Two joints per robot arm need this hollow motor shaft, 100 a year in all. Positions run along the axis from the rear face of the front bearing, positive to the rear.

- Front bearing, 25 × 37 × 7: −7 to 0. Rear bearing, the same: 41 to 48.
- Gear input, pressed on: bore Ø24.78, −26.5 to −7, opening to Ø25.8 over its last 0.6 mm.
- Motor rotor, bonded: bore Ø32, 6 to 34.
- Brake disc: bore Ø24.85, 51 to 59.5.
- Encoder disc: the same bore, stopping on the shaft's end at 71 ± 0.05.

Gear input, brake disc and encoder disc each have one flat in the bore, 11.93 mm from the axis. A Ø20 tube that turns at another speed runs right through.

Torque reaches 8 N m, speed 2,670 rpm, and the gear pushes with up to 216 N either way. The gear input must run true with the bearings within 0.01 mm. Clean and dry, but near grease.

Running true matters more than strength here. The bore is 21 mm, which clears the inner tube by 0.5 mm all round. That leaves a 1.9 mm wall at the ends, 1.4 mm under the flats, where 8 N m puts only about 8,000 / (2 × 412 × 1.4) = 7 MPa of shear in it.

42CrMo4, bought quenched and tempered, turns well and takes a ground finish. Both bearing seats and the gear's seat are ground in one holding, because a second clamping could use up the 0.01 mm.

The bearing seats are 25.01 mm for a light press. The ends are 24.8 mm, so bearings slide over them freely, while the gear input still grips by 0.02 mm. Ø27.6 collars locate both bearings, and the front one passes the gear's forward thrust to its bearing. Rearward, the gear input itself bears on that bearing. The rotor slides on from the front against a Ø34.95 shoulder.

One 0.5 mm flat at each end drives the flatted bores. A keyway would cut through the thin wall.

The part in CadQuery (millimetres):

```python
"""Shoulder rotor shaft. The front bearing's rear face, the brief's zero, lies at z = 92.5 here; z runs to the rear."""

import cadquery as cq

BOND = 0.05  # gap for retaining compound
SEAT = 0.01  # a bearing's shaft seat is this much over its bore
LEAD = 0.5  # lead-in chamfer
BREAK = 0.3
HUB_SHOULDER = 2
CUP_CLEAR = 1.5
SHIELD_RIB = 1
SHAFT_COLLAR = 1.3
CODE_HUB = 3.5

# z runs from the face of the link that it turns against, back into its housing
ring_width = 14  # rigid ring
cup_length = 28  # boss face to rigid ring
roller_width = 16  # crossed roller bearing
sensor_hub = 11
ball_bore, ball_width = 25, 7  # rotor bearings
seal_width = 4  # on the wave generator's hub
stator_length, rotor_bore, rotor_length = 38, 32, 28
shaft_bore, flat_depth = 21, 0.5  # rotor shaft: bore and depth of its flats
brake_height = 17
nut = 7  # thickness of the ring nut

roller_z = sensor_hub + 1 + nut
roller_end = roller_z + roller_width
cup_z = roller_end + HUB_SHOULDER
ring_z = cup_z + cup_length
ring_end = ring_z + ring_width
front_ball_z = ring_end + CUP_CLEAR + seal_width + SHIELD_RIB
front_ball_end = front_ball_z + ball_width
stator_z = front_ball_end + 1
stator_end = stator_z + stator_length
rotor_z = stator_z + (stator_length - rotor_length) / 2
rear_ball_z = stator_end + 2
brake_z = rear_ball_z + ball_width + 2.5
brake_end = brake_z + brake_height

# radii
centre = shaft_bore / 2
tail = (ball_bore - 0.2) / 2  # both ends of the rotor shaft
seat = (ball_bore + SEAT) / 2
collar = ball_bore / 2 + SHAFT_COLLAR
rotor = (rotor_bore - BOND) / 2

z0, z1 = ring_z + 1.5, brake_end + CODE_HUB
stop = rotor_z + rotor_length
rear = rear_ball_z + ball_width

rotor_shaft_outline = [
    (centre, z0),
    (tail - BREAK, z0),
    (tail, z0 + BREAK),
    (tail, front_ball_z - 0.5),
    (seat, front_ball_z),
    (seat, front_ball_end),
    (collar, front_ball_end),
    (collar, rotor_z - 1),
    (rotor - LEAD, rotor_z - 1),
    (rotor, rotor_z - 1 + LEAD),
    (rotor, stop),
    (rotor + 1.5, stop),
    (rotor + 1.5, rear_ball_z - 1.5),
    (collar, rear_ball_z - 1.5),
    (collar, rear_ball_z),
    (seat, rear_ball_z),
    (seat, rear),
    (tail, rear + 0.5),
    (tail, z1 - BREAK),
    (tail - BREAK, z1),
    (centre, z1),
]
rotor_shaft_flats = [(z0, front_ball_z), (brake_z, z1)]

shaft = cq.Workplane("XZ").polyline(rotor_shaft_outline).close().revolve(360, (0, 0, 0), (0, 1, 0))

for start, end in rotor_shaft_flats:
    flat = (
        cq.Workplane("YZ", origin=(tail - flat_depth, 0, (start + end) / 2))
        .rect(2 * tail, end - start)
        .extrude(2)
    )
    shaft = shaft.cut(flat)

result = shaft
```
